This is the middle of a motion platform's top plate. It carries a 10,000 kg payload at up to 2 g and passes the load to three corner plates and the ribs below. Two are needed a year.

Datum: the middle of the plate, angles from +x.
- Corner plates, 31.75 mm thick and flush on both faces, join along straight seams 683 mm long. The seams lie 745 mm out at 30°, 150° and 270°. The corners' flanks run in at 30° to their axes.
- Below: a 114.3 mm post in the middle, with a relief 25 mm wide and 20 mm deep in its top under the M24 hole, and 50.8 mm ribs towards each corner.
- Payload: eight M20 on a 200 mm circle centred 388 mm out at −30°, the first 22.5° off that line; M24 at the middle and 503 mm out at 60° and 240°; 16 mm dowels at (587.5, 241.6), (84.5, −629.6) and (−600, 10).
- Payload holes must keep their positions after the plate is joined up.
- People handle the free edges.

The plate has to be flush with its corners, so it is 31.75 mm S355, which welds readily. That thickness gives the M20 screws 1.6 diameters of thread and the M24 screws 1.3.

The outline is a hexagon. Three sides are the seams; the other three run straight between the seam ends, in line with the corners' flanks, so no notch sits beside a weld. The seam edges stay square, and the weld bevels are left to the smaller corner plates.

Flame-cutting gives the whole outline, since no edge needs a milled fit. The payload holes are drilled through a jig after welding and stress relief, so neither can move them. The dowel holes are drilled under size and reamed to 16 H7. All go right through.

The three free sides are broken by 0.5 mm with a grinder, and the hole rims are countersunk as much. The middle hole has no countersink below, because the post covers it.

CAD program (OpenSCAD, mm):

```openscad
// Deck.

$fn = 96;

EPS = 0.01;
EDGE_BREAK = 0.5; // of the cut edges that a hand meets
CORNER_ANGLES = [270, 30, 150];
DECK_T = 31.75;
DECK_OUT = 1023;
DECK_HALF = 181;
DECK_SEAM = 745; // the corners are welded on, since the whole plate is wider than the cutting table
PAYLOAD_ANGLE = -30;
RING_RADIUS = 388;
RING_PCD = 200;
RING_HOLES = 8;
FIXING_SPREAD = 503;
THIRD_DOWEL = [-600, 10];
HUB_D = 114.3;

function polar(radius, spread, angle) = [
    radius * cos(angle) - spread * sin(angle),
    radius * sin(angle) + spread * cos(angle)
];

function ring(diameter, count, start = 0) =
    [for (k = [0 : count - 1]) polar(diameter / 2, 0, start + 360 * k / count)];

PAYLOAD_RING = [
    for (p = ring(RING_PCD, RING_HOLES, 180 / RING_HOLES))
        polar(RING_RADIUS + p[0], p[1], PAYLOAD_ANGLE)
];
PAYLOAD_FIXINGS = [for (k = [-1 : 1]) polar(0, k * FIXING_SPREAD, PAYLOAD_ANGLE)];
PAYLOAD_DOWELS = [
    for (k = [-1, 1]) polar(RING_RADIUS, k * FIXING_SPREAD, PAYLOAD_ANGLE),
    THIRD_DOWEL
];
RING_SCREW_D = 20;
FIXING_SCREW_D = 24;
PAYLOAD_DOWEL_D = 16;
PAYLOAD_HOLES = [
    [PAYLOAD_RING, RING_SCREW_D],
    [PAYLOAD_FIXINGS, FIXING_SCREW_D],
    [PAYLOAD_DOWELS, PAYLOAD_DOWEL_D]
];
FLARE = tan(30);
CORNER_DEPTH = DECK_OUT - DECK_SEAM;
SEAM_HALF = DECK_HALF + CORNER_DEPTH * FLARE;

// The flared sides move in by inset; the seams stay where they are.
function deck_outline(inset = 0) = [
    for (angle = CORNER_ANGLES, k = [-1, 1])
        polar(DECK_SEAM, k * (SEAM_HALF - inset / cos(30)), angle)
];

function clear_of_hub(spots) = [for (spot = spots) if (norm(spot) > HUB_D / 2) spot];

module plate() {
    hull() {
        linear_extrude(DECK_T)
            polygon(deck_outline(EDGE_BREAK));
        translate([0, 0, EDGE_BREAK])
            linear_extrude(DECK_T - 2 * EDGE_BREAK)
                polygon(deck_outline());
    }
}

module drill(spots, diameter) {
    for (spot = spots)
        translate([spot[0], spot[1], -EPS])
            cylinder(d = diameter, h = DECK_T + 2 * EPS);
}

// Countersinks that open upwards at z = 0.
module lead_in(spots, diameter) {
    for (spot = spots)
        translate([spot[0], spot[1], -EDGE_BREAK])
            cylinder(
                r1 = diameter / 2,
                r2 = diameter / 2 + EDGE_BREAK + EPS,
                h = EDGE_BREAK + EPS
            );
}

difference() {
    plate();
    for (holes = PAYLOAD_HOLES) {
        drill(holes[0], holes[1]);
        translate([0, 0, DECK_T])
            lead_in(holes[0], holes[1]);
        mirror([0, 0, 1])
            lead_in(clear_of_hub(holes[0]), holes[1]);
    }
}
```
